A robot's base has a rear box for connectors and boards, but the base itself is open underneath. A partition must close the box while nine lines pass through. 1,500 a year.

Datum: y from the box's centre line, z from the base's mounting face.
- The box's cover is 330 × 177 mm, centred at z = 103.5, with 16 mm corners. The base's machined rim faces it; it narrows from 336 mm at the bottom to 327 mm near the top, round a mouth of 292 × 133 mm.
- Four M6 cover screws pass at y = ±151, z = 28.5 and 178.5. The cover presses a foam gasket on the other side.
- Lines: four in M20 glands (24 mm hexagons) and five in M16 glands (20 mm hexagons).
- The power connector sits at y = +108 on a plate behind, which must draw out with its lines attached.
- The partition is earthed through an M5 screw and through the rim.
- Damp and spray dust on the base side.

The job is a flat barrier with accurate holes, so it is laser cut from 3 mm S235 with no bends. Zinc plating protects it and still lets bare metal touch the rim for earthing, which paint would prevent.

The outline is 329 × 176 mm, 0.5 mm inside the cover's edge all round. That leaves at least 17 mm of contact with the rim beside the mouth.

The four power glands sit at y = −116 and −76, which is 184 to 224 mm across the box from their connector. The lines crossing that distance are the slack on which the connector plate draws out. Gland centres are 38 mm or more apart, so at least 12 mm stays free between hexagon corners for a spanner. Holes are 0.4 mm over the gland threads: 20.4 and 16.4 mm. The cover screws pass through 6.6 mm holes and clamp plate and gasket together, so the partition needs no screws of its own. The earth screw has a 5.5 mm hole at y = −10, z = 156, above the glands.

CAD program (CadQuery, mm):

```python
"""Bulkhead, drawn flat: x here is the datum's y, and y here is the datum's z, the height above the base's mounting face.

The thickness runs along z, from the gasket's side at 0 to the base's rim at 3.
"""

import cadquery as cq

CLEAR = {5: 5.5, 6: 6.6}

BOX_HALF = 168
BOX_LOW = 15
BOX_HIGH = 192
BOX_MIDDLE = (BOX_LOW + BOX_HIGH) / 2
BULKHEAD_T = 3  # it shuts the boards' room off from the open base
POWER_GLANDS = [(-116, 96), (-116, 136), (-116, 56), (-76, 96)]
SIGNAL_GLANDS = [(-38, 56), (0, 96), (-76, 56), (0, 56), (-38, 96)]
BULKHEAD_EARTH = (-10, 156)
POWER_GLAND = 20
SIGNAL_GLAND = 16

piece = (
    cq.Workplane("XY")
    .moveTo(0, BOX_MIDDLE)
    .rect(2 * (BOX_HALF - 3 - 0.5), BOX_HIGH - BOX_LOW - 1)
    .extrude(BULKHEAD_T)
    .edges("|Z")
    .fillet(16 - 0.5)
)

# cable glands
piece = piece.cut(
    cq.Workplane("XY").pushPoints(POWER_GLANDS).circle((POWER_GLAND + 0.4) / 2).extrude(BULKHEAD_T)
)
piece = piece.cut(
    cq.Workplane("XY").pushPoints(SIGNAL_GLANDS).circle((SIGNAL_GLAND + 0.4) / 2).extrude(BULKHEAD_T)
)

# cover screws
piece = piece.cut(
    cq.Workplane("XY", origin=(0, BOX_MIDDLE, 0))
    .rarray(2 * 151, 2 * 75, 2, 2)
    .circle(CLEAR[6] / 2)
    .extrude(BULKHEAD_T)
)

# earth
piece = piece.cut(
    cq.Workplane("XY").pushPoints([BULKHEAD_EARTH]).circle(CLEAR[5] / 2).extrude(BULKHEAD_T)
)

result = piece
```
